Two of these bars, one on each side, join a crank to the carriage of a ball screw in an exoskeleton's knee.

Datum: the knee's axis, with y toward the screw, z up along it, and x sideways from the middle.

- Lower pivot: crank pin on a radius of 45 mm. Upper pivot: on the line y = 68. They are 162.5 mm apart.
- A bush 12 mm outside and 5 mm long is pressed in at each pivot.
- Room sideways: x = 12.0 to 17.5.
- A bearing boss of 40 mm diameter round the axis stands in the same space.
- So does the housing's floor, from y = 67 outward and up to z = 66.5.
- Fully bent, at the hard stop, the lower pivot is at y 2.4, z −44.9 and the upper at z 103.7.
- Load: 2.1 kN a bar, pull or push.
- 280 a year.

With the knee fully bent, the line between the pivots passes 20.3 mm from the axis. A straight bar 11 mm wide would run 5 mm into the boss. So the bar is cranked: 40 mm from the lower eye, just where it passes the boss, it bows out 8 mm and clears it by a good 2 mm. It can't bow much further: with the knee bent about 45 degrees, its outer edge passes the housing's floor at 0.6 mm.

The bow costs bending. 2,100 N × 8 mm over a section of 11 × 4.76 mm gives 175 MPa, plus 40 MPa of direct stress. Steel takes that in the narrow space, and 42CrMo4 has plenty in hand. Pushed, the bar would buckle sideways only at about 7.6 kN.

At 4.76 mm the bar is slightly thinner than its bushes, so the bushes touch the neighbours first. The eyes are 19 mm across, with 3.5 mm of metal round each bush. The profile is laser-cut from plate and the bush holes are reamed.

The part in CadQuery (millimetres):

```python
"""Knee link, drawn flat: the lower pivot is the origin, X runs to the upper pivot and Z through the thickness. It bows toward -Y, away from the knee's axis."""

import cadquery as cq

BUSH_D = 12
LINK_T = 4.76
LINK_W = 11
LINK_EYE = 19
LINK_ELBOW = 40

link = 162.5
bow = 8

pivots = [(0, 0), (link, 0)]
edges = [[(0, off), (LINK_ELBOW, off - bow), (link, off)] for off in (-LINK_W / 2, LINK_W / 2)]


def inside(edge):
    """Whether an upright edge is an inside corner, where an eye meets the bar."""
    x = edge.Center().x
    return 0 < x < LINK_EYE / 2 or link - LINK_EYE / 2 < x < link


bar = (
    cq.Workplane("XY")
    .polyline(edges[0] + edges[1][::-1])
    .close()
    .extrude(LINK_T)
    .edges("|Z and (not <X) and (not >X)")
    .fillet(30)
)
eyes = cq.Workplane("XY").pushPoints(pivots).circle(LINK_EYE / 2).extrude(LINK_T)

# a cutter's radius in the inside corners of the outline
part = bar.union(eyes).edges("|Z").filter(inside).fillet(5)

# holes, with a lead-in of 45 degrees
result = (
    part.faces(">Z")
    .workplane(origin=(0, 0, LINK_T))
    .pushPoints(pivots)
    .cskHole(BUSH_D, BUSH_D + 2 * 0.3, 90)
)
```
